- Stiffens the right-hand edge of a hatch opening in a drone's thin fuselage, so that the hatch keeps fitting. One per aircraft, 100 a year.
- Datum: y from the nose, z from the ground. The opening runs from about y 678 to 882. Its side edge lies at z 246 at y 672 and rises 2° toward the tail.
- The skin is 1 mm polycarbonate, curved in both directions; its half width falls from about 79 mm at y 603 to 56 mm at y 898.
- Plywood bulkheads stand at each end, with facing surfaces at y 603 and 898.
- Electronics are lifted out through the opening, so it must stay clear.
- Air lifts the hatch with about 7 N, roughly half of it on each side.

A 1 mm skin with a 200 mm hole in it has a floppy edge. An angle section stiffens it both up and down and in and out while taking little of the opening: 14 mm high, with a 9 mm flange at the top and 1.5 mm walls.

Its outer face has to follow a double curve to within a glue line, which rules out a straight bought angle. Sintered PA12 gives that face without a mould.

The rail spans 294.8 mm, with 0.1 mm for glue at each bulkhead, so its ends are held by the frame and not by the skin alone. With 4 N spread along it and its ends free to turn, the rail alone would bend about 3 mm upward and as much outward: an angle that leans with the skin gives way aslant, which leaves about 250 of its 630 mm⁴ (E = 1,700 MPa). The bonds to skin and bulkheads reduce that. The top sits 0.5 mm below the opening's edge.

The model, in FreeCAD:

```python
"""Right hatch rail."""

import math

import FreeCAD as App
import Part
from FreeCAD import Vector

GLUE = 0.1
PLY = 3  # ribs, bulkheads and trays
HULL_ROWS = [(0, 6, 156, 150, 144, 2, 2), (2, 16, 163, 150, 138, 2, 2), (8, 31, 174, 151, 130, 2.3, 2.3), (18, 45, 184, 153, 124, 2.6, 2.5),
             (36, 60, 196, 156, 118, 2.8, 2.7), (68, 76, 213, 161, 112, 3, 2.8), (130, 90, 239, 170, 103, 3, 2.9), (210, 95, 262, 180, 98, 3, 2.9),
             (300, 93, 279, 190, 95, 3, 2.9), (345, 91, 284, 194, 95, 3, 2.9), (368, 90, 286, 197, 97, 3, 2.9), (390, 88, 287, 199, 108, 3, 2.9),
             (412, 87, 288, 201, 127, 3, 2.9), (436, 86, 289, 203, 135, 3, 2.9), (470, 84, 289, 205, 137, 3, 2.9), (530, 82, 288, 208, 137, 3, 2.9),
             (620, 78, 283, 212, 138, 3, 2.9), (720, 72, 277, 215, 141, 3, 2.9), (850, 61, 272, 220, 153, 2.9, 2.8), (980, 47, 269, 226, 173, 2.8, 2.7),
             (1100, 37, 268, 231, 191, 2.6, 2.5), (1210, 31, 268, 237, 204, 2.3, 2.3), (1300, 28, 268, 240, 212, 2.1, 2.1), (1335, 28, 268, 240, 212, 2.1, 2.1)]
HULL_WALL = 1.0
HULL_DRAFT = 1.5  # both halves lean away from the seam
LAND = 6  # a hatch laps the skin round its opening
REAR_BULKHEAD_Y = 601.5
TAIL_BULKHEAD_Y = 899.5
HATCH_RAIL = (14, 9, 1.5)  # height, flange and wall
ROOT_X = 100


def block(x, y, z):
    return Part.makeBox(x[1] - x[0], y[1] - y[0], z[1] - z[0], Vector(x[0], y[0], z[0]))


def curve(xs, ys):
    """A smooth function through the points that never overshoots them."""
    rates = [(q - p) / (b - a) for a, b, p, q in zip(xs, xs[1:], ys, ys[1:])]
    slopes = [rates[0], *(2 * p * q / (p + q) if p * q > 0 else 0 for p, q in zip(rates, rates[1:])), rates[-1]]

    def value(x):
        k = min(max(sum(a <= x for a in xs) - 1, 0), len(xs) - 2)
        h = xs[k + 1] - xs[k]
        t = (x - xs[k]) / h
        return (1 + 2 * t) * (1 - t) ** 2 * ys[k] + t * (1 - t) ** 2 * h * slopes[k] + t * t * (3 - 2 * t) * ys[k + 1] + t * t * (t - 1) * h * slopes[k + 1]

    return value


def ring(points):
    spline = Part.BSplineCurve()
    spline.interpolate(Points=points, PeriodicFlag=True, Parameters=[float(k) for k in range(len(points) + 1)])
    return Part.Wire([spline.toShape()])


def pod(rows, inset, step, count, draft):
    """The room that lies inset under the skin of a body along y through rows of full ovals. draft is for halves pulled along x."""
    marks = [0.0]
    for a, b in zip(rows, rows[1:]):
        marks.append(marks[-1] + math.hypot(b[0] - a[0], b[1] - a[1]))
    columns = [curve(marks, column) for column in zip(*rows)]

    def spot(t, angle):
        y, half, top, mid, bottom, n_above, n_below = (f(t) for f in columns)
        c, s = math.sin(angle), -math.cos(angle)
        high, n = (top - mid, n_above) if s > 0 else (mid - bottom, n_below)
        r = (abs(c) ** n + abs(s) ** n) ** (-1 / n)
        return Vector(r * c * half, y, mid + r * s * (high - math.tan(math.radians(draft)) * abs(half * r * c)))

    def inside(t, angle):
        normal = (spot(t + 0.2, angle) - spot(t - 0.2, angle)).cross(spot(t, angle + 0.01) - spot(t, angle - 0.01))
        normal.normalize()
        return spot(t, angle) - normal * inset

    stations = []
    for a, b in zip(marks, marks[1:]):
        parts = math.ceil((b - a) / step)
        stations += [a + (b - a) * k / parts for k in range(parts)]
    stations.append(marks[-1])
    rings = [[inside(t, k * math.tau / count) for k in range(count)] for t in stations]
    rings[0] = [Vector(p.x, rows[0][0] + inset, p.z) for p in rings[0]]
    rings[-1] = [Vector(p.x, rows[-1][0] + 3 * abs(inset), p.z) for p in rings[-1]]
    return Part.makeLoft([ring(r) for r in rings], True, False, False, 8)


def hull(inset):
    return pod(HULL_ROWS, inset, 36, 40, HULL_DRAFT)


# z = 0 of the hatch is the seam along its sides; y runs from the tongue to the latches
REAR_HATCH = App.Placement(Vector(0, 672, 240), App.Rotation(Vector(1, 0, 0), 2))
RAIL_TOP = LAND - 0.5


def edge_rail(place, inner, y):
    """An angle along the left edge of an opening."""
    height, flange, wall = HATCH_RAIL
    top = RAIL_TOP
    skin_inside = hull(HULL_WALL + GLUE)

    def layer(low, high):
        return block((inner - 1, ROOT_X), (-100, 300), (low, high)).transformed(place.toMatrix())

    rail = block((inner, ROOT_X), y, (180, 300))
    rail = rail.common(layer(top - height, top))
    rail = rail.common(skin_inside)
    rail = rail.cut(skin_inside.translated(Vector(-flange, 0, 0)))
    return rail.cut(skin_inside.translated(Vector(-wall, 0, 0)).common(layer(top - height - 1, top - wall)))


def make_left_hatch_rail():  # stiffens the rear opening's edge from bulkhead to bulkhead
    return edge_rail(REAR_HATCH, 20, (REAR_BULKHEAD_Y + PLY / 2 + GLUE, TAIL_BULKHEAD_Y - PLY / 2 - GLUE))


result = make_left_hatch_rail().mirror(Vector(0, 0, 0), Vector(1, 0, 0))
Part.show(result)
```
